- Main hinge of one tine of a hydraulic grab. The tine swings 69.5° on the hub, several times a minute.
- Datum: the tine's middle plane.
- Tine: two side plates, 8 mm thick, outer faces at ±59 mm, each with a 35 mm hole. The pin stays still in them.
- Hub: a boss with two bronze bushes of 35 mm bore, each from 15.5 to 50.5 mm off the datum. The space between them is free for grease.
- Against turning: an 8 mm flag plate on one outer face, with a 24.35 mm hole, to be joined to the pin.
- Load: 79 kN across the pin at the highest oil pressure.
- The plates must not be squeezed onto the bushes' flanges.
- Mud and rain. Owners grease it from outside and draw it with hand tools.
- 300 a year.

Bending decides the material. Each side plate gives 39.5 kN at 55 mm from the middle, and each bush takes it at about 33 mm. That makes 0.87 kN m, or 208 MPa in a 35 mm pin, before any shock. 42CrMo4 has the reserve, and it can be induction hardened where the bushes run.

The pin is turned, welded into its flag, hardened and then ground to 34.94 mm. A 24 mm spigot, 8 mm long, enters the flag; its 3 mm chamfer lets the weld finish flush. 42CrMo4 tends to crack when welded cold, and this weld alone keeps the pin from sliding out on the nut's side, so pin and flag are heated to about 300 °C first and cool slowly afterwards.

The far end carries an M30 x 1.5 thread for a self-locking ring nut. The shank stands 0.5 mm proud of the plate, so the nut tightens on the shank and leaves the tine's sides unsqueezed.

Grease enters through a nipple sunk in an 18 mm recess in the threaded end, safe from logs. A drilling leads to a 4 mm cross hole at the middle, between the bushes, so both are fed.

CAD program (OpenSCAD, mm):

```openscad
// Hinge pin. z runs from the flag's outer face to the threaded end; the tine's middle plane lies at z = 67.

$fn = 96;
eps = 0.01;

PLAY = 0.06;  // of a running fit, off the shaft
LEAD = 1;  // lead-in chamfer
TINE_W = 118;
HINGE_THREAD = 30;
HINGE_D = 35;
RELIEF_W = 3;  // behind the thread
RELIEF_DEEP = 1.15;
PIN_SPIGOT = 24;
PIN_FLOAT = 0.5;
PIN_THREAD_L = 13;
FLAG_T = 8;
FLAG_WELD = 3;  // chamfer for the flush weld of pin and flag
NIPPLE_D = 8;  // DIN 71412 A, M8 x 1
NIPPLE_CORE = 7;
NIPPLE_TAP = 8;
NIPPLE_WELL = 18;  // the nipple's recess in a pin's end
NIPPLE_SUNK = 11;
GREASE_D = 4;

SHANK_END = FLAG_T + TINE_W + PIN_FLOAT;
PIN_L = SHANK_END + PIN_THREAD_L;

// A round piece about z, from the [diameter, z] corners of its half section.
module turned(points) {
    rotate_extrude()
        polygon([for (p = points) [p[0] / 2, p[1]]]);
}

// A blind tapped hole from z = 0 down.
module tapped(d, core, thread, depth, point = 140) {
    turned([
        [0, eps], [d, eps], [d, -thread], [core, -thread], [core, -depth],
        [0, -depth - core / 2 * tan(90 - point / 2)]
    ]);
}

// A spigot for the flag, the shank, and a thread whose nut seats on the shank's end.
module flag_pin(d, thread) {
    shank = d - PLAY;
    relief = thread - 2 * RELIEF_DEEP;
    turned([
        [0, 0],
        [PIN_SPIGOT - 2 * FLAG_WELD, 0],
        [PIN_SPIGOT, FLAG_WELD],
        [PIN_SPIGOT, FLAG_T],
        [shank, FLAG_T],
        [shank, SHANK_END - LEAD],
        [shank - 2 * LEAD, SHANK_END],
        [relief, SHANK_END],
        [relief, SHANK_END + RELIEF_W],
        [thread, SHANK_END + RELIEF_W],
        [thread, PIN_L - LEAD],
        [thread - 2 * LEAD, PIN_L],
        [0, PIN_L]
    ]);
}

// A recess for the nipple, its thread, and a drilling down to a cross hole at that length.
module grease_way(length) {
    translate([0, 0, -NIPPLE_SUNK]) {
        cylinder(d = NIPPLE_WELL, h = NIPPLE_SUNK + eps);
        tapped(NIPPLE_D, NIPPLE_CORE, NIPPLE_TAP, length - NIPPLE_SUNK + GREASE_D);
    }
    translate([0, 0, -length])
        rotate([0, 90, 0])
            cylinder(d = GREASE_D, h = HINGE_D);
}

difference() {
    flag_pin(HINGE_D, HINGE_THREAD);
    translate([0, 0, PIN_L])
        grease_way(PIN_L - FLAG_T - TINE_W / 2);
}
```
